Dust is shaken off a sweeper's filter by a small motor, 24 mm in diameter and 32 mm long, whose off-centre weight sweeps a 15 mm radius at 4,200 rpm and pulls with about 37 N; this bracket holds it across the filter's opening. The motor's face has two M3 threads 17 mm apart and a 6.4 mm boss, and lies 17 mm to one side of two M4 screws, 78 mm apart, on level supports. Measured from the supports' top, the filter's pleats are 7 mm below and a lid 32.7 mm above; two bonded rubber feet, 12 mm across and 8 mm high, must carry the shaking to the pleats, on 200 machines a year.

Height decides the layout. With the motor's axis 15 mm above the supports, the weight sweeps from 0 to 30 mm, which clears both lid and pleats, and the motor's body passes 1 mm over a 2 mm sheet.

So I bend one piece of 2 mm S235. A flat bar, 94 × 30 mm, spans the two supports, and a 30 mm wide flange turns up from the middle of one edge to 24 mm. The flange has a 7 mm hole for the boss and two 3.4 mm holes for the motor's screws. The bar's underside gives the feet a flat place, and being 8 mm high they press 1 mm into the pleats.

The weight's pull at mid-span gives 37 × 78 / 4 = 722 N mm on 20 mm³, or 36 MPa. The weight also turns beyond the flange and so twists the bar, which leaves its fatigue life to be tested. Tumbling removes burrs where cracks could start; zinc keeps off rust.

The model, in build123d:

```python
"""Shaker bar. About the middle of the motor's face: x along the bar, y up, z away from the motor. The supports' top lies at y = -15."""

from build123d import *

SIDES = (1, -1)
CUT = Mode.SUBTRACT
UNDER = (Align.CENTER, Align.CENTER, Align.MAX)
CLEAR = {3: 3.4, 4: 4.5, 5: 5.5, 6: 6.6, 8: 9}  # ISO 273, medium
SHEET = 2
SHAKER_W = 30
SHAKER_SCREWS = 78
SHAKER_Z = 15
SHAKER_HOLES = 17


def bent(plane, points, thickness, width, *radii):
    """A strip that is bent along a centre line; the inside radii are its thickness unless given."""
    with BuildLine() as centre:
        FilletPolyline(*points, radius=[r + thickness / 2 for r in radii or [thickness] * (len(points) - 2)])
    start = Vector(points[0])
    across = (Vector(points[1]) - start).normalized().rotate(Axis.Z, 90) * thickness / 2
    with BuildPart() as strip:
        with BuildSketch(plane):
            add(Shell.sweep(Edge.make_line(start - across, start + across), centre.wire()).faces())
        extrude(amount=width / 2, both=True)
    return strip.part


def bores(places, diameter, depth):
    """Round holes into the piece in hand, against the z axis of each place."""
    with Locations(*places):
        Cylinder(diameter / 2, depth, align=UNDER, mode=CUT)


def discs(points, diameter):
    """Round holes in the sketch in hand."""
    with Locations(*points):
        Circle(diameter / 2, mode=CUT)


with BuildPart() as bar:
    with BuildSketch(Plane.XZ.offset(SHAKER_Z)):
        with Locations((0, -SHEET - SHAKER_W / 2)):
            RectangleRounded(SHAKER_SCREWS + 16, SHAKER_W, 4)
            discs([(s * SHAKER_SCREWS / 2, 0) for s in SIDES], CLEAR[4])
    extrude(amount=-SHEET)
    add(bent(Plane.YZ, [(SHEET / 2 - SHAKER_Z, -SHEET - 1), (SHEET / 2 - SHAKER_Z, SHEET / 2), (9, SHEET / 2)], SHEET, SHAKER_W))
    bores([Pos(Z=SHEET)], 7, SHEET)
    bores([Pos(s * SHAKER_HOLES / 2, 0, SHEET) for s in SIDES], CLEAR[3], SHEET)

result = bar.part
```
